Design the arm that carries one rear motor of a 600 g folding quadcopter. It folds 89.5° anticlockwise, seen from above, on an upright 3 mm pin at x 25, y -68.8; the motor's axis is at x 103, y -80.2, with the pod's rim at z 51. The root sits between a plate at z 30, with a 5 x 0.3 mm thrust washer, and a frame at z 44.2, from which an 8 mm round cam hangs down to z 41.2. Inside the root go a 7.4 mm spring, 8.1 mm long and pressing with 32 to 54 N, and a 7.7 mm cam that must not turn in the arm: its two 1.9 mm ears stand 160° apart, at 115.25° and 275.25° anticlockwise from +x with the arm open, and reach 5.2 mm from the axis. A lug on the plate, 2.8 mm high, 50° long and 5.45 to 7.5 mm from the pin's axis, is the stop; it stands from 130° to 180°, counted anticlockwise from +x. The motor's 15 mm base has three M1.6 threads on an 11 mm circle; a 14.2 mm controller goes below it, and a cap under that; two 1.4 mm screws, 120° apart on an 11.4 mm circle, hold both. Wires up to 1.35 mm are laid in sideways under a separate cover. Loads are 3.3 N thrust and a 30 N push by hand. 30,000 a year.

A hand's 30 N acts 79 mm from the pin, 2.4 N m at the root, so the arm is a deep beam: 16.8 mm high in the middle and 13.9 mm at the root, where it passes between plate and frame, six-sided, in glass-filled nylon. Whether it holds that push is still to be tested.

Wires must be laid in, so one side is open. A single slide in the injection mould forms the channel, the cover's seat and its four screw bosses.

The knuckle is 15 mm across. Its bore, about 8.1 mm, takes the spring and runs on the fixed cam as its upper journal; two keyways hold the moving cam's ears. Underneath, a notch of 139.5° gives the 50° lug its 89.5° of travel and leaves about 1.3 mm of wall round the bore. A recess grips the thrust washer.

The pod is 18.2 mm across with walls of about 1.3 mm. A 1.6 mm web, 2.2 mm below the rim, seats the motor, and the controller's two bosses hang inside. A 2.2 mm cored hole thins the root.

The model, in build123d:

```python
"""Rear right arm. The front arm shares these functions; its sizes, its leg's lug and its knuckle's bevel are not built here."""

import math
from functools import cache
from types import SimpleNamespace
from build123d import *

CUT, KEEP = Mode.SUBTRACT, Mode.INTERSECT
DRAFT, SHUT_OFF = 1.0, 3  # the second where the halves of a mould shut on each other
LEAD_IN = 0.3
PILOT = {1.4: 1.1, 1.7: 1.35, 2.2: 1.75}  # cored holes for thread-forming screws
CLEAR = {1.4: 1.6, 1.6: 1.8, 1.7: 1.9, 2: 2.2, 2.2: 2.5}
SILL_Z = 30
KNUCKLE_R, KNUCKLE_BORE, KNUCKLE_Z, KNUCKLE_FLOOR = 7.5, 8.1, 30.1, 31.3
THRUST_WASHER = (5, 3.1, 0.3)  # it carries the spring's thrust close to the pin, and keeps the knuckle off the plate
PIN_D = 3
CAM_Z = 41.2
CAM_LIFT = 2
CAM_LOBES = (60, 180, 300)
CAM_EARS = (100, 260)  # not quite opposite, so that the sliding cam fits one way only
CAM_THICK = 1.5
CAM_EAR = (2, 5.2)
LUG_FROM, LUG_TO, LUG_R, LUG_HIGH = 130, 180, 5.25, 2.8
ARM_LOW, RIDGE_Z, ARM_TOP, ARM_WALL = 27.2, 35.4, 44, 1.3
ARM_COVE = 0.6  # under the top wall, in the cable channel
POD_D, POD_WALL, SEAT_DEPTH, SEAT_THICK = 18.2, 1.3, 2.2, 1.6
CORING_D = 2.2
FRONT = SimpleNamespace(
    hinge=(25.6, -59.6), pod=(101.8, -80.2), seat=51.4, pod_low=ARM_LOW, fold=86.5,
    path=[(55.6, -38.6, 40, 1.7, 2.2), (74.9, -72, 15, 2, 2.3), (92.6, -90.6, -4, 1.9, 2.2), (101.8, -80.2, 8.6, 1.8, 2),
          (90.8, -73.5, -4, 1.2, 1.2), (76.4, -65.5, -12, 1.2, 1.2), (47.4, -48.9, -15, 1.2, 1.2)],
    seam=[(31.6, -57.8), (40.3, -64.6), (74.2, -79.6), (95.6, -79.6)],
    channel=[(31.6, -69.5, 31.3), (38.4, -72.8, 31.3), (46, -75.7, 28.5), (73, -85.2, 28.5), (95.6, -85, 28.5)],
    ramps=[[(10, 20), (66, 20), (38, KNUCKLE_Z), (10, KNUCKLE_Z)]], slot=(37, 37, 4.4), coring=(29, -66.2),
    screws=[(38.6, -61.5, 33.2), (38.6, -61.7, 40.8), (87.8, -78.1, 31.4), (87.8, -78.3, 40.8)])
REAR = SimpleNamespace(
    hinge=(25, -68.8), pod=(103, -80.2), seat=51, pod_low=34.4, fold=89.5,
    path=[(49, -42.4, 40, 1.6, 2), (90.6, -88.8, -6, 1.3, 1.6), (103, -80.2, 8.6, 1.4, 1.6),
          (94.4, -70.2, -4, 1.3, 1.3), (42.4, -62.1, -10, 1.2, 1.2)],
    seam=[(31.6, -69), (38.8, -74.3), (96.8, -76.8)],
    channel=[(31.6, -77, 31.3), (38.4, -79.2, 31.3), (46, -80.4, 28.5), (84, -81, 28.5), (93.6, -81.2, 35.7), (96.8, -81.6, 35.7)],
    ramps=[[(10, 20), (66, 20), (38, KNUCKLE_Z), (10, KNUCKLE_Z)], [(80, 23.4), (120, 23.4), (120, 34.6), (94.8, 34.6)]], slot=(35, 37, 4.4), coring=(28.8, -75),
    screws=[(36.8, -70.9, 33.2), (36.8, -71.1, 40.8), (88.2, -74.1, 34.5), (88.2, -74.8, 40.8)])
MOTOR_PCD, MOTOR_SCREWS = 11, (0, 120, 240)
CAP_PCD = 11.4
CAP_SCREWS = (60, 300)
ESC_RISE = 4.2
LEG_PIVOT = (110.5, 24.1)
LEG_PIN = (1, 8)
LEG_LUG = (1.4, 4)
LUG_SHOULDER, LUG_TOP = 26.6, (111.05, RIDGE_Z + 0.3)  # front arm only: the rib over the leg's lug runs out into the pod between these
LEG_HEEL = (1.1, 1.2, 0.3)  # front arm only: how far the centre of the lug's heel lies inboard of the leg's pin and under it, and its radius
PLUNGER_TOP = LEG_PIVOT[1] - LEG_HEEL[1] - LEG_HEEL[2]


def slope(length, degrees=DRAFT):
    return abs(length) * math.tan(math.radians(degrees))


def polar(radius, degrees, about=(0, 0)):
    return about[0] + radius * math.cos(math.radians(degrees)), about[1] + radius * math.sin(math.radians(degrees))


def rod(start, end, d, d_end=None):
    """A cylinder or cone between two points."""
    way = Vector(end) - Vector(start)
    plane = Plane(start, z_dir=way)
    return Solid.make_cylinder(d / 2, way.length, plane) if d_end in (None, d) else Solid.make_cone(d / 2, d_end / 2, way.length, plane)


def post(at, z_root, z_tip, d, draft=0.6):
    """A boss or core pin along z: d across at its tip, wider at its root."""
    return rod((*at, z_root), (*at, z_tip), d + 2 * slope(z_tip - z_root, draft), d)


def lead_in(at, z, d):
    """The chamfer at the mouth of a bore that opens upward."""
    return rod((*at, z + 0.1), (*at, z - LEAD_IN - 0.2), d + 2 * LEAD_IN + 0.2, d - 0.4)


def brick(x0, x1, y0, y1, z0, z1):
    return Solid.make_box(abs(x1 - x0), abs(y1 - y0), abs(z1 - z0), Plane((min(x0, x1), min(y0, y1), min(z0, z1))))


def spot(axis, level, u, v):
    """A point on a plane square to an axis; u and v are the other two coordinates in the order x, y, z."""
    return Vector({"x": (level, u, v), "y": (u, level, v), "z": (u, v, level)}[axis])


def belt(circles, axis="z", level=0):
    """The closed outline that runs anticlockwise round circles (u, v, r): r is negative in a hollow and 0 at a sharp corner."""
    runs = []
    for (u0, v0, r0), (u1, v1, r1) in zip(circles, circles[1:] + circles[:1]):
        way = math.atan2(v1 - v0, u1 - u0) - math.pi / 2 + math.asin((r0 - r1) / math.hypot(u1 - u0, v1 - v0))
        runs.append((way, *(spot(axis, level, u + r * math.cos(way), v + r * math.sin(way)) for u, v, r in ((u0, v0, r0), (u1, v1, r1)))))
    edges = []
    for (u, v, r), (way_in, _, arrive), (way_out, leave, to) in zip(circles, runs[-1:] + runs, runs):
        if r:
            middle = way_in + math.copysign(((way_out - way_in) * math.copysign(1, r)) % math.tau, r) / 2
            edges.append(Edge.make_three_point_arc(arrive, spot(axis, level, u + r * math.cos(middle), v + r * math.sin(middle)), leave))
        edges.append(Edge.make_line(leave, to))
    return Wire(edges)


def oblong(u0, u1, v0, v1, r, grow=0):
    """The four corner circles of a rounded rectangle."""
    (u0, u1), (v0, v1) = sorted((u0, u1)), sorted((v0, v1))
    out = 0 if r else grow
    return [(u, v, r + grow - out) for u, v in ((u0 + r - out, v0 + r - out), (u1 - r + out, v0 + r - out), (u1 - r + out, v1 - r + out), (u0 + r - out, v1 - r + out))]


def prism(circles, axis, start, end):
    return Solid.extrude(Face(belt([(*c, 0)[:3] for c in circles], axis, start)), spot(axis, end - start, 0, 0))


def stack(axis, *levels):
    """A ruled loft through (level, circles)."""
    return Solid.make_loft([belt([(*c, 0)[:3] for c in circles], axis, level) for level, circles in levels], ruled=True)


def block(u0, u1, v0, v1, root, tip, r=0, axis="z", draft=0.6):
    """A drafted block: the given rectangle at its tip, wider at its root."""
    return stack(axis, (root, oblong(u0, u1, v0, v1, r, slope(tip - root, draft))), (tip, oblong(u0, u1, v0, v1, r)))


def sector(about, r0, r1, a0, a1, z0, z1):
    face = Face(Wire.make_polygon([(*polar(r, a0, about), z) for r, z in ((r0, z0), (r1, z0), (r1, z1), (r0, z1))]))
    return Solid.revolve(face, a1 - a0, Axis((*about, 0), (0, 0, 1)))


def turned(profile, about=(0, 0)):
    """A body of revolution about an upright axis, from (r, z) corners."""
    return Solid.revolve(Face(Wire.make_polygon([(about[0] + r, about[1], z) for r, z in profile])), 360, Axis((*about, 0), (0, 0, 1)))


def slot(u0, u1, v, wide, axis, root, tip):
    return stack(axis, *[(level, [(u, v, wide / 2 + grow) for u in (u0 + wide / 2, u1 - wide / 2)]) for level, grow in ((root, slope(root - tip)), (tip, 0))])


ARMS = {"front": FRONT, "rear": REAR}


def pod_bores(arm):
    """The motor's recess, and the controller's room under its seat."""
    floor, inner = arm.seat - SEAT_DEPTH, POD_D - 2 * POD_WALL
    return [post(arm.pod, arm.seat + 1, floor, inner - 0.2), post(arm.pod, arm.pod_low - 1, floor - SEAT_THICK, inner - slope(floor - arm.pod_low, 1.2))]


@cache
def arm_skin(name):
    """The six-sided beam with its knuckle and pod, before the cover is cut from it."""
    arm, r = ARMS[name], POD_D / 2

    def outline(column, extra=0):
        return [(*arm.hinge, KNUCKLE_R - 0.15 * bool(column) - extra), *[(x, y, bend - (0, top, low)[column] - extra) for x, y, bend, top, low in arm.path]]

    with BuildPart() as blend:  # where the beam's top runs into the pod
        add(turned([(r - 1, ARM_TOP - 1), (r + 2.4, ARM_TOP - 1), (r + 2.4, ARM_TOP - 0.1), (r + 1, ARM_TOP + 0.3), (r + 0.3, ARM_TOP + 1), (r - 0.2, ARM_TOP + 2.2), (r - 1, ARM_TOP + 2.2)], arm.pod))
        add(brick(85, arm.pod[0], arm.seam[-1][1] - 4.5, arm.seam[-1][1] - 0.05, ARM_TOP - 0.6, ARM_TOP + 3), mode=KEEP)
    with BuildPart() as body:
        add(stack("z", (ARM_LOW, outline(2)), (RIDGE_Z, outline(0)), (ARM_TOP - 0.4, outline(1, -0.05)), (ARM_TOP, outline(1, 0.35))))
        add([prism(ramp, "y", -100, -40) for ramp in arm.ramps], mode=CUT)
        add(turned([(0, arm.pod_low), (r - 0.45, arm.pod_low), (r - 0.05, arm.pod_low + 0.4), (r + 0.05, RIDGE_Z + 0.3), (r - 0.15, arm.seat), (0, arm.seat)], arm.pod))
        add(blend.part)
        add(pod_bores(arm), mode=CUT)
    return body.part


def cover_room(arm, gap=0):
    """All that lies behind the cover's seam."""
    (x0, y0), *middle, (x1, y1) = arm.seam
    return prism([(x0 + gap, y0 + gap / 4), *[(x, y + gap / 4) for x, y in middle], (x1 - gap, y1 + gap / 4), (x1 - gap + 0.6, -30), (x0 + gap - 0.6, -30)], "z", 20, ARM_TOP + 0.1 - gap)


def wire_slot(arm):
    end, z, wide = arm.slot
    return slot(arm.hinge[0] + 5.3, end, z, wide, "y", -30, arm.channel[0][1] + 5)


@cache
def arm_slide(name):
    """The steel that forms the cable channel, the screw bosses in it and the cover's seat."""
    arm = ARMS[name]
    top, out = ARM_TOP - ARM_WALL, -30.5
    with BuildPart() as slide:
        add(stack("x", *[(x, [(y + 1.5, low), (out, low - slope(out - y, 0.7)), (out, top + slope(out - y, 0.7)), (y + 1.8, top - ARM_COVE, ARM_COVE), (y, max(RIDGE_Z, low + 1))]) for x, y, low in arm.channel]))
        for x, y, z in arm.screws:
            wall = z + math.copysign(3.4, z - RIDGE_Z)
            add(stack("y", *[(level, [(x, min(z, wall), r), (x, max(z, wall), r)]) for level, r in ((y - 16, 1.8), (y - 2.1, 1.6))]), mode=CUT)
        add([rod((x, y - 5.8, z), (x, y, z), PILOT[1.4]) for x, y, z in arm.screws])
        add([wire_slot(arm), cover_room(arm)])
    return slide.part


def cam_turn(arm):
    """Turns the sliding cam so that its lobes pass the fixed ones half way through the fold."""
    return CAM_LOBES[0] - arm.fold / 2


def knuckle_bore(arm):
    wide, reach = CAM_EAR
    keyway = block(2, reach + 0.2, -wide / 2 - 0.05, wide / 2 + 0.05, ARM_TOP + 1, CAM_Z - CAM_THICK - CAM_LIFT - 0.6)
    return [post(arm.hinge, ARM_TOP + 1, KNUCKLE_FLOOR, KNUCKLE_BORE - 0.2), *[Pos(*arm.hinge) * Rot(Z=cam_turn(arm) + a) * keyway for a in CAM_EARS],
            post(arm.hinge, KNUCKLE_FLOOR + 1, SILL_Z - 1, PIN_D + 0.1, 0), post(arm.hinge, SILL_Z - 1, SILL_Z + THRUST_WASHER[2], THRUST_WASHER[0] - 0.06, 0)]


def yoke_relief():
    """Bevels a front arm's knuckle to clear the camera's gimbal; the rear arm has no such bevel."""
    corners = ((KNUCKLE_R - 2.1, SILL_Z - 0.5), (KNUCKLE_R + 0.5, SILL_Z - 0.5), (KNUCKLE_R + 0.5, SILL_Z + 3.8))
    face = Face(Wire.make_polygon([(*polar(r, LUG_TO + 14, FRONT.hinge), z) for r, z in corners]))
    return Solid.revolve(face, 36, Axis((*FRONT.hinge, 0), (0, 0, 1)))


def leg_pin_hole():
    x, z = LEG_PIVOT
    return rod((x, FRONT.pod[1] - 8, z), (x, -30, z), LEG_PIN[0] + 0.1)


def lug_width(grow=0):
    """The room between the flanks of the leg's lug, with y measured from the pod's axis."""
    half, top = LEG_LUG[1] / 2 + grow, FRONT.seat
    return stack("z", *[(z, oblong(104, 130, -y, y, 0)) for z, y in ((PLUNGER_TOP - 1, half - 0.05), (LUG_SHOULDER, half), (top, half + slope(top - LUG_SHOULDER, SHUT_OFF)))])


@cache
def arm_body(name):
    arm = ARMS[name]
    floor, board = arm.seat - SEAT_DEPTH, arm.pod_low + ESC_RISE + 0.8
    with BuildPart() as body:
        add(arm_skin(name))
        for a in CAP_SCREWS:  # bosses for the controller and the cap
            add(stack("z", *[(z, [(*polar(CAP_PCD / 2 + out, a, arm.pod), r) for out in (0, 1.3)]) for z, r in ((board, 1.45), (floor - 0.5, 1.65))]))
        if arm is FRONT:  # the leg's lug
            (x, z), (r, wide), (inboard, under, heel), y = LEG_PIVOT, LEG_LUG, LEG_HEEL, arm.pod[1]
            with BuildPart(mode=Mode.ADD):
                add(prism([(x - inboard, z - under, heel), (x, z, r), (x + r + 0.04, LUG_SHOULDER), LUG_TOP, (x - 0.6, LUG_TOP[1]), (x - 0.6, floor - 0.5), (x - r - 0.25, floor - 0.5)], "y", y - wide, y + wide))
                add(Pos(0, y) * lug_width(), mode=KEEP)
            add([leg_pin_hole(), yoke_relief()], mode=CUT)
        add(arm_slide(name), mode=CUT)
        add([*knuckle_bore(arm), post(arm.coring, SILL_Z - 1, ARM_TOP - 3.5, CORING_D)], mode=CUT)
        add([lead_in(arm.hinge, ARM_TOP, KNUCKLE_BORE), lead_in(arm.pod, arm.seat, POD_D - 2 * POD_WALL - 0.15)], mode=CUT)
        add(sector(arm.hinge, LUG_R, KNUCKLE_R + 1, LUG_FROM - arm.fold, LUG_TO, SILL_Z - 1, SILL_Z + LUG_HIGH + 0.2), mode=CUT)
        add([post(polar(CAP_PCD / 2, a, arm.pod), board - 1, board + 4.5, PILOT[1.4], 0) for a in CAP_SCREWS], mode=CUT)
        with BuildSketch(Plane.XY.offset(floor)):  # the motor's seat
            with Locations(*[polar(MOTOR_PCD / 2, a, arm.pod) for a in MOTOR_SCREWS]):
                Circle(CLEAR[1.6] / 2)
            with Locations(arm.pod):
                Circle(2.5)
            with Locations(polar(MOTOR_PCD / 2, 180, arm.pod)):  # for the phase leads
                Circle(1.5)
        extrude(amount=-SEAT_THICK, mode=CUT)
    return body.part


result = arm_body('rear')
```
